A child snaps the left hind leg of a toy on a lever's fork, and this is the half of the hollow thigh that receives it. Take x outward from the body's middle plane, y rearward and z up from the hip axis. The torso reaches x 24.3, and the leg swings 15 degrees each way past it. The fork is an eight-sided key, 5 mm wide and 4.4 high with 0.7 mm corners; its barbs catch behind x 34. A rib on it, from y -1.5 to -0.4 and up to z 3, ends at x 27.2 and must keep out a right leg. The outer half meets this one at x 31.5, in an oval 30 x 40.6 mm, centred at y -1, z -1.5, that leans 6 degrees forward, with a shin lobe to y -17 and a flat end at z -19. It has six-sided sockets, 2.6 mm across flats and 4 deep, at (-2.5, 12.8) and (-3, -10.5). The leg must release at 20 to 25 N. Yearly need is 100,000.

The fork needs a long, close socket, while the thigh should be a light shell. So this half is ABS with a 1.5 mm wall, flat at x 24.7 to pass the torso by 0.4 mm, and a block inside it carries the socket.

The block runs to x 33.95, past the seam and into the outer half's hollow, because the fork's barbs catch only there. Stopped at the seam, it would give them nothing to hold. The hole is 0.05 mm larger than the key all round and widens toward its mouth by half a degree, like the fork, so the leg slides on easily. A little shake remains, as the taper would close the gap only 5.7 mm further in: the leg can rock about 1.6 degrees each way, or 0.5 mm at its flat end. A groove above the hole takes the rib. On a right leg, turned round to fit here, the groove would lie behind the axis, and the rib would stop it.

Two pegs, 2.68 mm across, bite lightly into the flats of the outer half's sockets and hold the halves in line while cement sets. Everything opens along x, so a plain two-part mould makes it.

The model, in CadQuery:

```python
"""Left haunch inner. x is as in the brief; y and z run from the toy's own origin, in which the hip axis lies at y 43, z 32.5."""

import math
import cadquery as cq

THIN = 1.5
DRAFT = 1
GAP = 0.15  # between pieces that stand still
PEG_D = 2.6
PEG_LONG = 4
CRUSH = 0.075
HIP_FORK = (5, 4.4, 0.7)  # width, height and corner of its eight-sided key
HIP_KEY = ((-1.5, -0.4), 3)  # (from y, to y) and top of a rib on the front of each hip's fork, which refuses the other side's leg
HIP_KEY_LONG = 2.5
CRANK, THROW = (43, 47), 3
HIP_ROD = 11.5  # crank pin to hip: 15 degrees each way
CRANK_PIN = (CRANK[0], CRANK[1] - THROW)
HIP = (CRANK_PIN[0], CRANK_PIN[1] - HIP_ROD)
SHIN = [(12, -2, 7.8, 31, 38, 34, 2.2, 2.2), (16, -2.8, 9.7, 28.2, 38.2, 33, 2.3, 2.3), (24, -4, 10.6, 26.2, 38.4, 32.7, 2.4, 2.3), (32, -4.6, 10.1, 25.9, 38.4, 32.5, 2.5, 2.3),
        (36, -4.2, 8.6, 26.5, 37.8, 32.3, 2.4, 2.2), (38.5, -3, 5.8, 27.8, 36.4, 32.2, 2.2, 2.1), (39.7, -1.5, 2, 30.4, 34, 32.2, 2, 2)]  # the lobe before the thigh, about the haunch's seam
HAUNCH_SEAM, HAUNCH_FACE = 31.5, 24.7
THIGH_AT, THIGH, THIGH_LEAN = (42, 31), (10.8, 15, 20.3), 6
HAUNCH_PEGS = [(40.5, 45.3), (40, 22)]
HIP_CATCH = 34
ANKLE_Z = 13.5


def tan(degrees):
    return math.tan(math.radians(degrees))


def running(steps):
    """The distance run before the first step and after each one."""
    run = [0]
    for step in steps:
        run.append(run[-1] + step)
    return run


def passed(run, s):
    """How many of these rising numbers are at or below s."""
    return sum(1 for r in run if r <= s)


def smooth(rows, count=240):
    """Many rows at even steps, on curves that pass through the given ones and never overshoot them."""
    steps = [math.hypot(b[0] - a[0], max(abs(v - u) for u, v in zip(a[1:5], b[1:5]))) for a, b in zip(rows, rows[1:])]
    rates = [[(v - u) / h for u, v in zip(a, b)] for a, b, h in zip(rows, rows[1:], steps)]
    slopes = [rates[0], *([2 * p * q / (p + q) if p * q > 0 else 0 for p, q in zip(a, b)] for a, b in zip(rates, rates[1:])), rates[-1]]
    run, out = running(steps), []
    for i in range(count + 1):
        s = run[-1] * i / count
        k = min(passed(run, s), len(steps)) - 1
        t, h = (s - run[k]) / steps[k], steps[k]
        out.append([(1 + 2 * t) * (1 - t) ** 2 * a + t * (1 - t) ** 2 * h * p + t * t * (3 - 2 * t) * b + t * t * (t - 1) * h * q
                    for a, b, p, q in zip(rows[k], rows[k + 1], slopes[k], slopes[k + 1])])
    return out


def inset(fine, at, wall):
    """The row at this place, moved in by one wall."""
    k = max(1, min(passed([r[0] for r in fine], at), len(fine) - 1))
    t = max(0, min(1, (at - fine[k - 1][0]) / (fine[k][0] - fine[k - 1][0])))
    row = [at, *(a + (b - a) * t for a, b in zip(fine[k - 1][1:], fine[k][1:]))]
    near = [(r, math.sqrt(wall ** 2 - (r[0] - at) ** 2)) for r in (*fine, row) if abs(r[0] - at) <= wall]
    for i in (1, 3):
        row[i:i + 2] = max(r[i] + d for r, d in near), min(r[i + 1] - d for r, d in near)
    row[5] = max(row[3] + 0.25 * (row[4] - row[3]), min(row[5], row[4] - 0.25 * (row[4] - row[3])))
    return row


def half_round(row, side, lean, count):
    """Points at even steps on one side of a section, from its low end to its high end."""
    at, one, other, low, high, mid, below, above = row
    wide, fine = other if side > 0 else one, []
    for k in range(201):
        turn = math.pi * (k / 200 - 0.5)
        reach, power = (mid - low, below) if turn < 0 else (high - mid, above)
        out = abs(math.cos(turn)) ** (2 / power) if 0 < k < 200 else 0
        fine.append(cq.Vector(wide * out, mid + math.copysign(abs(math.sin(turn)) ** (2 / power), turn) * (reach - lean * abs(wide) * out), at))
    run = running((b - a).Length for a, b in zip(fine, fine[1:]))
    spots = [(passed(run, s := run[-1] * k / count) - 1, s) for k in range(1, count)]
    return [fine[0], *(fine[i] + (fine[i + 1] - fine[i]) * ((s - run[i]) / (run[i + 1] - run[i])) for i, s in spots), fine[-1]]


def section(row, draft, count=12):
    """A full oval. It leans in by the draft from the plane between its two sides, where its mould parts."""
    edges = []
    for side in (1, -1):
        points = half_round(row, side, tan(draft), count)
        ways = [cq.Vector(way, tan(draft) * side, 0).normalized() * (points[1] - points[0]).Length for way in (side, -side)]
        edges.append(cq.Edge.makeSpline(points[::side], tangents=ways, parameters=list(range(count + 1)), scale=False))
    return cq.Wire.assembleEdges(edges)


def skin(rows, wall=0.0, draft=1.5, count=14):
    """A smooth solid through rows. With a wall: the room inside it, which ends one wall short of its top."""
    fine, (start, end) = smooth(rows), (rows[0][0], rows[-1][0])
    places = [start + (r[0] - start) * (end - wall - start) / (end - start) for r in smooth(rows, count)]
    return cq.Workplane(obj=cq.Solid.makeLoft([section(inset(fine, at, wall), draft) for at in places]))


def egg(a, b, c):
    """An ellipsoid with these half axes, its poles on z."""
    ball = cq.Solid.makeSphere(1, angleDegrees1=-90, angleDegrees2=90)
    return cq.Workplane(obj=ball.transformGeometry(cq.Matrix([[a, 0, 0, 0], [0, b, 0, 0], [0, 0, c, 0], [0, 0, 0, 1]])))


def span(middle, size):
    return middle - size / 2, middle + size / 2


def bar(xs, ys, zs, draft):
    """A block along x. Its sizes are true at the tip, and thicker toward the root."""
    root, tip = xs
    wide, high = ys[1] - ys[0], zs[1] - zs[0]
    grow = 2 * tan(draft) * (tip - root)
    return (
        cq.Workplane("YZ", origin=(root, sum(ys) / 2, sum(zs) / 2))
        .rect(wide + grow, high + grow)
        .workplane(offset=tip - root)
        .rect(wide, high)
        .loft(ruled=True)
    )


def fork_section(sizes, grow):
    """The corners of a fork's eight-sided key, grown all round."""
    a, b = sizes[0] / 2 + grow, sizes[1] / 2 + grow
    corner = sizes[2] + grow * (2 - math.sqrt(2))
    quarter = [(a, b - corner), (a - corner, b)]
    half = quarter + [(-y, z) for y, z in quarter[::-1]]
    return half + [(-y, -z) for y, z in half]


def fork_hole(sizes, mouth, catch):
    return (
        cq.Workplane("YZ", origin=(mouth, 0, 0))
        .polyline(fork_section(sizes, 0.05 + tan(0.5) * (catch - mouth))).close()
        .workplane(offset=catch - mouth)
        .polyline(fork_section(sizes, 0.05)).close()
        .loft(ruled=True)
    )


def gable(z, wide=40):
    """All that lies below a flat end, which falls away from x = 0 by the draft."""
    fall = z + wide * tan(DRAFT)
    return (
        cq.Workplane("XZ")
        .polyline([(-wide, fall), (-wide, z - 30), (wide, z - 30), (wide, fall), (0, z)]).close()
        .extrude(100, both=True)
    )


def haunch_form(wall=0.0):
    thigh = (
        egg(*(size - wall for size in THIGH[::-1]))
        .rotate((0, 0, 0), (0, 1, 0), 90)
        .rotate((0, 0, 0), (1, 0, 0), THIGH_LEAN)
        .translate((HAUNCH_SEAM, *THIGH_AT))
    )
    return (
        thigh
        .union(skin(SHIN, wall).translate((HAUNCH_SEAM, 0, 0)))
        .cut(cq.Workplane().box(HAUNCH_FACE + wall, 80, 80, centered=False))
        .cut(gable(ANKLE_Z + wall).translate((HAUNCH_SEAM, 0, 0)))
    )


def hip_key(root, grow=0.0):
    """The rib on a hip's fork; grown, its groove in the haunch."""
    (front, back), top = HIP_KEY
    return bar((root, HAUNCH_FACE + HIP_KEY_LONG + grow), (front - grow, back + grow), (1.5, top + grow), 0.5)


def hip_socket():
    return fork_hole(HIP_FORK, HAUNCH_FACE, HIP_CATCH).union(hip_key(HAUNCH_FACE, GAP)).translate((0, *HIP))


def stud_and_peg(lead=0.4):
    """A drafted stud up to the seam, and on it a straight peg with a chamfered tip."""
    root, tip = HAUNCH_FACE + 1, HAUNCH_SEAM + PEG_LONG - 0.6
    stud_r, peg_r = (PEG_D + 0.6) / 2, (PEG_D + CRUSH) / 2
    return (
        cq.Workplane("XY")
        .polyline([
            (root, 0),
            (tip, 0),
            (tip, peg_r - lead * 0.7),
            (tip - lead, peg_r),
            (HAUNCH_SEAM, peg_r),
            (HAUNCH_SEAM, stud_r),
            (root, stud_r + tan(DRAFT) * (HAUNCH_SEAM - root)),
        ]).close()
        .revolve(360, (0, 0, 0), (1, 0, 0))
    )


def make_left_haunch_inner():
    p = haunch_form().intersect(cq.Workplane().box(HAUNCH_SEAM, 80, 80, centered=False))
    p = p.cut(haunch_form(THIN))
    p = p.union(bar((HAUNCH_FACE + 1, HIP_CATCH - 0.05), span(HIP[0], HIP_FORK[0] + 3), span(HIP[1] + 0.2, HIP_FORK[1] + 3.4), DRAFT))
    p = p.cut(hip_socket())
    for at in HAUNCH_PEGS:
        p = p.union(stud_and_peg().translate((0, *at)))
    return p


result = make_left_haunch_inner()
```
